Design the insulating cap that closes a stud-mount thyristor gas-tight and parts its cathode and gate from the anode at 800 V peak, with 14 mm of creepage and 8 mm of clearance outside, in dust and condensation, from -60 to 125 °C. With heights from the device's seating face, it joins a Kovar skirt (anode) of 30 mm bore ending at 21 mm; a copper cathode terminal, 2 mm off the axis, whose 11.5 mm neck reaches down to 39.5 mm through a 15.5 mm copper collar lying at 41 mm; and, 9.5 mm off the axis on the opposite side, a Kovar gate tube, 2.4 mm outside and 1.6 mm inside, standing at 39 mm. It must clear a steel tube 26 mm across and 34.3 mm high and a gate lead that passes at up to 37 mm and is threaded into the gate tube from below; its load is an estimated 30 N along the axis, and 30,000 are needed a year.

A gas-tight seal to three metal parts, in condensation, points to alumina: pressed, fired, metallised where it is brazed and glazed outside.

The parts inside set its height. The roof's underside is at 37.5 mm, 0.5 mm above the gate lead, and the 27 mm bore clears the steel tube by 0.5 mm a side. Creepage follows from that: 16.5 mm of wall, 3.9 mm round the edge and 3 mm over the top make 23 mm, against 14 mm asked.

A ground band, 29.9 mm across, takes the skirt, and a shoulder stops it at 21 mm. The terminal's hole is 11.7 mm, since the copper neck grows about 0.1 mm more than alumina at brazing heat and would crack a tight hole.

The gate tube stands on a ledge 2 mm down. Below it, a funnel 4 mm wide at its mouth leads the wire in. Only 2.5 mm separates the gate's braze from the collar's, so a groove 1 mm wide crosses the top between them and stops the alloy from bridging gate and cathode.

The part in CadQuery (millimetres):

```python
"""Insulator. A shoulder stops the skirt, the roof's bore centres the terminal, and the gate tube stands on a ledge over a funnel."""

import cadquery as cq

BRAZE_PLAY, PLAY, EDGE = 0.1, 0.2, 0.3  # at brazing heat a copper spigot takes up half of its PLAY
CATHODE_X, GATE_X = 2, -9.5
SKIRT_TOP_Z = 21
CERAMIC_D, CERAMIC_TOP_Z, CERAMIC_EDGE_R, CROWN_D, CROWN_Z = 30.5, 40, 2.5, 24, 41
CERAMIC_Z, BAND_D, CERAMIC_BORE, ROOF_Z, ROOF_R = 18, 29.9, 27, 37.5, 1.5
MOAT_X, MOAT_R = -7, 0.5  # parts the gate's braze from the cathode's
NECK_D = 11.5
ROOF_HOLE = NECK_D + PLAY
GATE_TUBE_D = 2.4
GATE_TUBE_BORE = 1.6
GATE_TUBE_Z = 39
FUNNEL_D = 4

outer, band, inner, crown = CERAMIC_D / 2, BAND_D / 2, CERAMIC_BORE / 2, CROWN_D / 2
section = cq.Sketch().polygon([
    (inner, CERAMIC_Z), (band, CERAMIC_Z), (band, SKIRT_TOP_Z), (outer, SKIRT_TOP_Z), (outer, CERAMIC_TOP_Z),
    (crown, CERAMIC_TOP_Z), (crown, CROWN_Z), (0, CROWN_Z), (0, ROOF_Z), (inner, ROOF_Z), (inner, CERAMIC_Z),
])
for r, z, radius in ((outer, CERAMIC_TOP_Z, CERAMIC_EDGE_R), (inner, ROOF_Z, ROOF_R), (crown, CERAMIC_TOP_Z, EDGE)):
    section = section.vertices(cq.selectors.NearestToPointSelector((r, z, 0))).fillet(radius).reset()
section = section.vertices(cq.selectors.NearestToPointSelector((inner, CERAMIC_Z, 0))).chamfer(EDGE).reset()

top = cq.Workplane("XY", origin=(0, 0, CROWN_Z))
roof = cq.Workplane(cq.Plane(origin=(0, 0, ROOF_Z), xDir=(1, 0, 0), normal=(0, 0, -1)))
moat = cq.Workplane("XZ", origin=(MOAT_X, 0, CROWN_Z)).circle(MOAT_R).extrude(CROWN_D / 2, both=True)

result = (
    cq.Workplane("XZ")
    .placeSketch(section)
    .revolve(360, (0, 0, 0), (0, 1, 0))
    .copyWorkplane(top)
    .pushPoints([(CATHODE_X, 0)])
    .hole(ROOF_HOLE)
    .pushPoints([(GATE_X, 0)])
    .hole(GATE_TUBE_D + BRAZE_PLAY, CROWN_Z - GATE_TUBE_Z)
    .copyWorkplane(roof)
    .pushPoints([(GATE_X, 0)])
    .cskHole(GATE_TUBE_BORE, FUNNEL_D, 90, CROWN_Z - ROOF_Z)
    .cut(moat)
)
```
